This is the lower half of a motor pod at the end of a drone's arm. It closes the pod, helps to grip the arm and supports the speed controller.

Datum: where the motor's upright axis meets the arm's axis; the arm lies toward −x. The arm is a 25 mm tube that ends at x = −38 and is gripped from there to −80. The upper half is 74 mm across, with a foam seal 1 mm thick when closed, centred on the arm's axis. It takes 2.9 mm screws at x = −71 and −49, y = ±16.6, and at (18, ±20). The last two pass through the controller, a 64 mm disc whose underside lies 8.6 mm below the axis. A lamp window, 36 × 10 mm, faces +x.

When folded, a neighbour's hook catches here, near x = −37, y = ±16. Its tip rises to 18.5 mm below the axis, and it lets go at 20 N.

Rotor lift is 50 N. Wet, dusty work; 20,000 a year.

The lift tries to tip the pod about x = −80, so this half pushes on the tube's end with 50 × 80 / 42 = 95 N. PA6-GF30 is stiff enough for that and for the pinch of four screws, and moulding gives every feature in one shot.

The shell is a shallow dish, 18 mm deep with 2.4 mm walls. A half-round collar with a 2.2 mm wall beds the tube. Each half stops 0.5 mm from the middle plane, so the screws squeeze tube and foam before plastic meets plastic.

Two bosses rise to the controller's underside, with wells from below for the screw heads; two plain posts support its other side. Short keels, 2.4 mm thick, reach 21 mm below the axis, so a hook has 2.5 mm to catch behind. A 2 mm weep hole in the floor drains water.

All of this draws along the motor's axis. The core forms the inside, the tube's bed and half the lamp window, without slides.

The part in FreeCAD (millimetres):

```python
"""Pod bottom, drawn upside down about the brief's datum: +z points down in use, and the arm lies toward -x."""

import math
import FreeCAD as App
import Part
from FreeCAD import Vector

DRAFT = 1  # degrees, on moulded faces
PILOT_CLEAR = 3.2
BOSS_D = 7
WELL_D = 6.6  # takes the heads of the 2.9 mm screws
BRANCH_D = 25
POD_D = 74
POD_BOTTOM = 18
POD_WALL = 2.4
POD_GAP = 0.5
POD_COLLAR, POD_COLLAR_D, POD_TUBE_END, POD_WIRE_WAY = -80, 29.4, -38, 20
POD_EARS, POD_EAR_Y, POD_EAR_H = (-71, -49), 16.6, 9
KEEL_X, KEEL_Y, KEEL_Z = (-44, -30), 16.2, 21
WEEP_X = 25
WEEP_D = 2
ESC_Z = -8.6
ESC_POSTS = (18, 20)
LENS_W = 36
LENS_H = 10


def turned(profile, axis=Vector(0, 0, 1), out=Vector(1, 0, 0)):
    """Revolves a profile of (radius, height) points about an axis through the origin."""
    points = [out * r + axis * h for r, h in profile]
    face = Part.Face(Part.makePolygon(points + points[:1]))
    return face.revolve(Vector(0, 0, 0), axis, 360)


def post(at, d, z0, z1, lean=0):
    """A round boss or hole, d across at z0, that narrows by its lean toward z1."""
    base, way, height = Vector(at[0], at[1], z0), Vector(0, 0, z1 - z0), abs(z1 - z0)
    if not lean:
        return Part.makeCylinder(d / 2, height, base, way)
    return Part.makeCone(d / 2, d / 2 - height * math.tan(math.radians(lean)), height, base, way)


def span(x0, x1, y0, y1, z, radius=0):
    """A rectangular wire at height z, with rounded corners if a radius is given."""
    if not radius:
        return Part.makePolygon([Vector(x0, y0, z), Vector(x1, y0, z), Vector(x1, y1, z), Vector(x0, y1, z), Vector(x0, y0, z)])
    r, up = radius, Vector(0, 0, 1)
    return Part.Wire([
        Part.makeLine(Vector(x0 + r, y0, z), Vector(x1 - r, y0, z)),
        Part.makeCircle(r, Vector(x1 - r, y0 + r, z), up, 270, 360),
        Part.makeLine(Vector(x1, y0 + r, z), Vector(x1, y1 - r, z)),
        Part.makeCircle(r, Vector(x1 - r, y1 - r, z), up, 0, 90),
        Part.makeLine(Vector(x1 - r, y1, z), Vector(x0 + r, y1, z)),
        Part.makeCircle(r, Vector(x0 + r, y1 - r, z), up, 90, 180),
        Part.makeLine(Vector(x0, y1 - r, z), Vector(x0, y0 + r, z)),
        Part.makeCircle(r, Vector(x0 + r, y0 + r, z), up, 180, 270),
    ])


def prism(x0, x1, y0, y1, z0, z1, lean, radius=0):
    """A rectangle at z0 with rounded corners, raised to z1 and narrowing by its lean, the draft."""
    inset = (z1 - z0) * math.tan(math.radians(lean))
    low = span(x0, x1, y0, y1, z0, radius)
    high = span(x0 + inset, x1 - inset, y0 + inset, y1 - inset, z1, radius - inset if radius else 0)
    return Part.makeLoft([low, high], True, True)


ALONG_X = (Vector(1, 0, 0), Vector(0, 1, 0))  # axis, and the way the radius is drawn
POD_SCREWS = [(x, way * POD_EAR_Y) for x in POD_EARS for way in (1, -1)]
ESC_SCREWS = [(ESC_POSTS[0], way * ESC_POSTS[1]) for way in (1, -1)]
ESC_RESTS = [(-x, y) for x, y in ESC_SCREWS]
POD_SEAT = [(0, POD_COLLAR - 1), (BRANCH_D / 2, POD_COLLAR - 1), (BRANCH_D / 2, POD_TUBE_END), (POD_WIRE_WAY / 2, POD_TUBE_END + 0.2), (POD_WIRE_WAY / 2, -28), (0, -28)]


def lens_window():
    start, end = POD_D / 2 - 10, POD_D / 2 + 3
    r, y = LENS_H / 2, (LENS_W - LENS_H) / 2
    window = Part.Wire([
        Part.makeLine(Vector(start, -y, -r), Vector(start, y, -r)),
        Part.Arc(Vector(start, y, -r), Vector(start, y + r, 0), Vector(start, y, r)).toShape(),
        Part.makeLine(Vector(start, y, r), Vector(start, -y, r)),
        Part.Arc(Vector(start, -y, r), Vector(start, -y - r, 0), Vector(start, -y, -r)).toShape(),
    ])
    return Part.Face(window).extrude(Vector(end - start, 0, 0))


def pod_half(depth, keels=()):
    outer, inner, lean = POD_D / 2, POD_D / 2 - POD_WALL, depth * math.tan(math.radians(DRAFT))
    collar = turned([(0, POD_COLLAR), (BRANCH_D / 2, POD_COLLAR), (POD_COLLAR_D / 2, POD_COLLAR + 0.4), (POD_COLLAR_D / 2, -28), (0, -28)], *ALONG_X)
    half = collar.common(Part.makeBox(60, 40, 20, Vector(POD_COLLAR - 4, -20, POD_GAP)))
    half = half.fuse(turned([(0, POD_GAP), (outer, POD_GAP), (outer - lean, depth - 1), (outer - lean - 1, depth), (0, depth)]))
    half = half.fuse(prism(POD_EARS[0], -28, -POD_EAR_Y - 2, POD_EAR_Y + 2, POD_GAP, 3, DRAFT)).removeSplitter()
    for at in POD_SCREWS:
        half = half.fuse(post(at, BOSS_D + 0.6, POD_GAP, POD_EAR_H, DRAFT))
    for way in keels:
        y0, y1 = sorted((way * KEEL_Y, way * (KEEL_Y + POD_WALL)))
        half = half.fuse(prism(*KEEL_X, y0, y1, POD_GAP, KEEL_Z, DRAFT / 2, 0.6))
    half = half.removeSplitter()
    half = half.cut(turned([(0, 0), (inner, 0), (inner - lean, depth - POD_WALL - 0.8), (inner - lean - 0.8, depth - POD_WALL), (0, depth - POD_WALL)]))
    half = half.cut(turned(POD_SEAT, *ALONG_X))
    return half.cut(lens_window()).removeSplitter()


floor = POD_BOTTOM - POD_WALL
bottom = pod_half(POD_BOTTOM, (1, -1))
bottom = bottom.cut(post((WEEP_X, 0), WEEP_D, floor, POD_BOTTOM))
for at in POD_SCREWS:
    bottom = bottom.cut(post(at, PILOT_CLEAR + 0.2, 0, POD_EAR_H, DRAFT / 2))
for at in ESC_SCREWS:
    bottom = bottom.fuse(post(at, WELL_D + 3.6, floor, -ESC_Z, DRAFT)).removeSplitter()
    bottom = bottom.cut(post(at, WELL_D, POD_BOTTOM, 2.2 - ESC_Z, DRAFT))
    bottom = bottom.cut(post(at, PILOT_CLEAR, -ESC_Z, floor))
for at in ESC_RESTS:
    bottom = bottom.fuse(post(at, 4, floor, -ESC_Z, DRAFT))

result = bottom.removeSplitter()
Part.show(result)
```
